The last gear of an actuator's drive turns the lead screw and also passes the rod's pull into the screw's bearing. Distances run rearward from the rear face of the bearing's inner ring.
- The ring's face is 8 to 12.5 mm across; the parts round it stand still.
- The screw's journal is 8 mm across with two flats 6.4 mm apart, and ends at 13.8 mm. Behind it an M6 nut with a 12 mm washer must clamp this part against the ring.
- The driving pinion has 13 teeth, module 0.6, 20°, profile shift +0.3. Its axis is 19.2 mm away and its teeth lie from 8.6 to 14.1 mm. In front of them it carries a wheel 19.4 mm across, from 5.1 to 8.6 mm.
- Room: 7 mm radius as far as 8.6 mm, then 16 mm radius back to 14.8 mm.
- Torque 0.9 N m and pull 1,000 N; in a jam, 2.7 N m and 3,000 N.
- Greased, about 210 rpm, both directions.
- 20,000 a year.

Teeth, hub and flatted bore all run straight along one axis, so a press can form them together. At 20,000 a year that pays for the tool and saves hobbing and broaching. The sintered steel is then hardened for the teeth.

The centres give 2 × 19.2 / 0.6 − 13 = 51 teeth. A shift of −0.3 balances the pinion's +0.3 and keeps the distance at 19.2 mm. The tips reach 15.7 mm from the axis, inside the room.

The teeth are 5 mm wide and start at 9.3 mm, which leaves 0.7 mm to the pinion's wheel. A 12 mm hub bridges the way to the bearing and touches only its inner ring. In a jam it bears there with 3,000 / 62 mm² = 48 MPa.

The whole part is 14.3 mm long, 0.5 mm more than the journal, so the nut clamps the gear and not the screw's step. The bore has 0.1 mm of play across the flats, and a 0.8 mm fillet joins hub and disc.

The model, in CadQuery:

```python
"""Output gear."""

from math import acos, cos, degrees, radians, sin, tan
import cadquery as cq

BEARING_Z = 2.5
MODULE, SHIFT, BACKLASH = 0.6, 0.3, 0.07
OUTPUT_N = 51
OUTPUT_W = 5
HUB_D = 12
OUTPUT_Z = -11.8
HUB_L = BEARING_Z - OUTPUT_Z - OUTPUT_W
JOURNAL_D = 8
FLATS = 6.4


def polar(r, angle):
    return r * cos(radians(angle)), r * sin(radians(angle))


def gear_outline(teeth, shift):
    """20 degree involute teeth with round roots; one tooth points along x."""
    pitch, involute = MODULE * teeth / 2, lambda a: degrees(tan(a) - a)
    base, tip, root = pitch * cos(radians(20)), pitch + MODULE * (1 + shift), pitch - MODULE * (1.3 - shift)
    at_base = 90 / teeth + degrees((MODULE * shift * tan(radians(20)) - BACKLASH / 2) / pitch) + involute(radians(20))
    foot = max(base, root + 0.5 * MODULE)
    flank = [(r, at_base - involute(acos(base / r))) for r in (foot, (foot + tip) / 2, tip)]
    outline = cq.Workplane("XY").moveTo(*polar(foot, -flank[0][1]))
    for k in range(teeth):
        at, step = 360 * k / teeth, 360 / teeth
        rise, fall = [polar(r, at - a) for r, a in flank], [polar(r, at + a) for r, a in flank[::-1]]
        outline = (
            outline.threePointArc(rise[1], rise[2])
            .threePointArc(polar(tip, at), fall[0])
            .threePointArc(fall[1], fall[2])
            .threePointArc(polar(root, at + step / 2), polar(foot, at + step - flank[0][1]))
        )
    return outline.close()


def flatted_outline(play=0.1):
    return cq.Sketch().circle((JOURNAL_D + play) / 2).rect(2 * JOURNAL_D, FLATS + play, mode="i")


gear = (
    cq.Workplane("XY")
    .circle(HUB_D / 2)
    .extrude(HUB_L)
    .union(gear_outline(OUTPUT_N, -SHIFT).extrude(OUTPUT_W).translate((0, 0, HUB_L)))
)
# the corner between the hub and the gear
gear = gear.edges(cq.selectors.NearestToPointSelector((0, 0, HUB_L))).fillet(0.8)
gear = gear.cut(cq.Workplane("XY").placeSketch(flatted_outline()).extrude(HUB_L + OUTPUT_W))

result = gear
```
